In a robot joint's drive, a disc is needed between the output shaft and the reducer's cup. It carries the cup and also holds the output bearing on the shaft.

- Datum: the shaft's end face, 30 in diameter, with a 10 mm pilot standing up from it.
- The bearing's inner ring surrounds the shaft: bore 30, outside 41.6. A selected shim on it stands 0.02 to 0.04 mm above the datum. The outer ring begins at 42.6 and does not turn with it.
- The cup's hub, 27.2 in diameter, must sit 3.8 mm above the datum. Outside that, its thin wall flexes and must touch nothing.
- Six M5 screws on a 19 circle pass through cup and disc into the shaft.
- Tightened to 9 N m, they pull with 63 kN together and carry 38 N m at peak by friction.
- 240 pieces a year, in grease.

Two jobs share one set of screws: they press the cup on the shaft, and the same pull must nip the bearing. So the disc rests on the shaft's end, and its rim reaches out over the shim. The rim is 40 mm in diameter, which covers most of the inner ring and stays clear of the outer one.

The height is 3.8 mm, as the cup demands. The last millimetre is only 27.2 in diameter, the same as the cup's hub, so the flexing wall beyond it stands free of the rim.

I turn it from C45. Steel keeps its thickness under 63 kN of screw force, and the rim has to bend only by the shim's few hundredths. The bore is 10.05, a close slide on the pilot, and the six 5.5 holes leave the centring to it.

CAD program (FreeCAD, mm):

```python
"""Bearing clamp."""

import math
import FreeCAD as App
import Part
from FreeCAD import Vector

NZ = Vector(0, 0, -1)
ROLLER = (30, 55, 10)  # crossed roller bearing
INNER_SHIM = (30, 42, 0.2)  # DIN 988, chosen so that the flexspline's screws nip the inner ring by 0.02 to 0.04
SEAL = (40, 52, 5)  # DIN 3760 lip seal
ROLLER_Z = -2
CUP_Z = 12
CUP_BOSS = 27.2
CUP_BORE = 10
CUP_PCD = 19
CUP_HOLE = 5.5  # six M5 at 9 N m hold the cup by friction to 90 N m


def polar(r, angle, z=0):
    return Vector(r * math.cos(math.radians(angle)), r * math.sin(math.radians(angle)), z)


def ring(pcd, count, z, start=0):
    return [polar(pcd / 2, start + 360 * k / count, z) for k in range(count)]


def stepped(start, steps, edge, inside=False):
    """A turned profile (diameter, z) from steps (diameter, end), with each free corner broken by edge."""
    way, line = (1 if inside else -1), []
    for k, (d, end) in enumerate(steps):
        free = [not 0 <= n < len(steps) or way * (steps[n][0] - d) > 2 * edge for n in (k - 1, k + 1)]
        line += [(d + 2 * way * edge, start), (d, start + edge)] if free[0] else [(d, start)]
        line += [(d, end - edge), (d + 2 * way * edge, end)] if free[1] else [(d, end)]
        start = end
    return line


def half_section(outside, inside):
    """The face that is revolved about z."""
    points = [Vector(d / 2, 0, z) for d, z in outside + inside[::-1]]
    return Part.Face(Part.makePolygon(points + points[:1]))


FLANGE_TOP = ROLLER_Z + ROLLER[2] + INNER_SHIM[2]
BEARING_CLAMP = (
    stepped(FLANGE_TOP, [(SEAL[0], CUP_Z - 1), (CUP_BOSS, CUP_Z)], 0.3),
    stepped(FLANGE_TOP, [(CUP_BORE + 0.05, CUP_Z)], 0.3, inside=True),
)


def make_bearing_clamp():
    """It lies between shaft and cup; the shaft's end face is at z = 8.2, and the cup lies toward +z. The cup's screws draw it down on the shaft, and its rim then nips the bearing's inner ring."""
    clamp = half_section(*BEARING_CLAMP).revolve(Vector(0, 0, 0), Vector(0, 0, 1), 360)
    holes = [Part.makeCylinder(CUP_HOLE / 2, CUP_Z - FLANGE_TOP, p, NZ) for p in ring(CUP_PCD, 6, CUP_Z, 30)]
    return clamp.cut(holes)


result = make_bearing_clamp()
Part.show(result)
```
